When the machine is craned, slings pass through an opening in its sheet-metal roof. For the rest of its life that opening has to be covered.

- The opening is 200 x 210 mm with 10 mm corner radii, in flat 2 mm steel.
- Four M4 threads are set in the roof, centred on the opening, 220 mm apart along its 200 mm side and 230 mm apart along the other.
- The cover keeps out dust and falling drips; no pressure and no regular load.
- One person removes it from above with a hand tool, perhaps once in some years.
- 180 a year; it can be seen from a gallery, on top of a blue-painted housing.

A flat lid is enough, because nothing loads it and the roof around the opening is flat. It is cut by laser from 1.5 mm DC01 and painted like the housing.

At 240 x 250 mm it laps the roof by 20 mm on every side. The four holes lie in the middle of that lap, 10 mm from the opening and 10 mm from the lid's edge. They are 4.5 mm wide, so the M4 screws go in despite small errors in the welded roof.

The corners are rounded to 10 mm, which leaves no sharp points for the person who lifts it off. It weighs 240 × 250 × 1.5 mm³ of steel, about 0.7 kg.

The model, in CadQuery:

```python
"""Roof hatch."""

import cadquery as cq


def grid(us, vs):
    """Every pair of the two rows of coordinates."""
    return [(u, v) for u in us for v in vs]


def both(u):
    return (-u, u)


CLEAR = {3: 3.4, 4: 4.5, 5: 5.5, 6: 6.6, 8: 9, 10: 11, 16: 17.5}
HATCH_OPENING = (200, 210)
HATCH_LAP = 20
HATCH_SCREWS = grid(*[both((size + HATCH_LAP) / 2) for size in HATCH_OPENING])
COVER_T = 1.5

hatch = (
    cq.Workplane("XY")
    .rect(*[size + 2 * HATCH_LAP for size in HATCH_OPENING])
    .extrude(COVER_T)
    .edges("|Z")
    .fillet(10)
    .faces(">Z")
    .workplane(origin=(0, 0, COVER_T))
    .pushPoints(HATCH_SCREWS)
    .hole(CLEAR[4])
)

result = hatch
```
